- Bearing for the knuckle of a prosthetic finger; one sits in each side of the knuckle post.
- Datum: the post's middle plane, on the pivot's axis.
- Post: aluminium, faces at 3.6 mm to each side, with a reamed 5 mm bore. A slot 2.3 mm wide runs through its middle, and a moving link passes there.
- Pivot pin: hardened steel, 2.97 mm.
- The finger's steel rails turn beside the post, inner faces at 4.35 mm.
- Motion: 90° back and forth, slow.
- Load: 650 N across the axis on each bearing, when the fingertip is pushed sideways.
- Open to dust and sweat; greased once, at assembly.
- 8,000 a year.

A ball race small enough for a 5 mm bore would not carry 650 N, so this is a plain bearing. Phosphor bronze runs well on a hardened pin and stands the damp.

Pressure decides the length. The slot leaves 2.45 mm of post on each side, and the body fills 2.4 mm of it without reaching the link. A flange 0.65 mm thick carries the bore on outside the post, to 3.05 mm in all. That gives 650 / (3 x 3.05) = 71 MPa.

The flange, 7.5 mm across, also keeps the steel rail off the aluminium, with 0.1 mm of play left. The body is turned to 5.03 mm for a press fit. The bore is 3.02 mm, which allows for some closing when it is pressed in. Chamfers of 0.3 mm start it in the post. It is all round, so it comes off a lathe in one setting.

CAD program (CadQuery, mm):

```python
"""Knuckle bush.

Z = 0 is the flange's seat on the post's face, 3.6 mm from the post's middle plane; Z points out of the post, along the pivot's axis.
"""

import cadquery as cq

PRESS = 0.03
PIVOT_D = 3
d, width, flange = 5, 3.05, 7.5
flange_t = 0.65
edge = 0.3

bore_r = (PIVOT_D + 0.02) / 2
body_r = (d + PRESS) / 2
flange_r = flange / 2
z0 = flange_t - width

profile = [
    (bore_r, z0),
    (body_r - edge, z0),
    (body_r, z0 + edge),
    (body_r, 0),
    (flange_r, 0),
    (flange_r, flange_t - edge),
    (flange_r - edge, flange_t),
    (bore_r, flange_t),
]

result = cq.Workplane("XZ").polyline(profile).close().revolve(360, (0, 0, 0), (0, 1, 0))
```
